- Keeps a sliding litter bin off the fittings on a sweeper's tunnel walls; one on each wall.
- Datum: floor under the rear axle, y rearward.
- The walls' inner faces are 510 mm apart. The bin is 478 mm wide at 210 mm height, where the guide runs, and goes in from the rear.
- Nuts, studs and a cable stand up to 7 mm in from each wall. A cable slot in the wall ends at 204 mm height, and the nearest nut begins at 222 mm.
- A rubber seal sits on the wall from y -171 to -159. The wall ends at y 240.
- Side push from a bin shoved in askew: 100 N.
- Sand and water get in.
- 400 a year.

All this piece must do is stand farther in than the 7 mm fittings and let the bin slip past. A 12 mm square bar leaves 4 mm on each side of the bin. Pushed right over, the bin still clears the studs by 5 mm.

The bar fits between the cable slot and the nut, covering 204 to 216 mm. It is 390 mm long, from y -150, just behind the seal, to the wall's rear edge.

The rear end is sawn back at 45 degrees over the full 12 mm, so a bin that arrives askew is led in and doesn't catch on a square end. Plain S235 bar welds straight to the wall, and two saw cuts finish it.

The part in build123d (millimetres):

```python
"""Bin guide, standing on its front end: the origin is the middle of that end (y -150, 210 mm high), z runs rearward, and +y, the side sawn back, points away from the wall."""

import math
from build123d import *

FRAME_REAR = 240
LEAD_IN = 45
SQUARE_BAR = 12
GUIDE_Y = -150
UP = (Align.CENTER, Align.CENTER, Align.MIN)


def sin(degrees):
    return math.sin(math.radians(degrees))


def cos(degrees):
    return math.cos(math.radians(degrees))


width = SQUARE_BAR
thickness = SQUARE_BAR
length = FRAME_REAR - GUIDE_Y

with BuildPart() as bar:
    Box(width, thickness, length, align=UP)
    split(bisect_by=Plane((0, -thickness / 2, length), z_dir=(0, -sin(LEAD_IN), -cos(LEAD_IN))))

result = bar.part
```
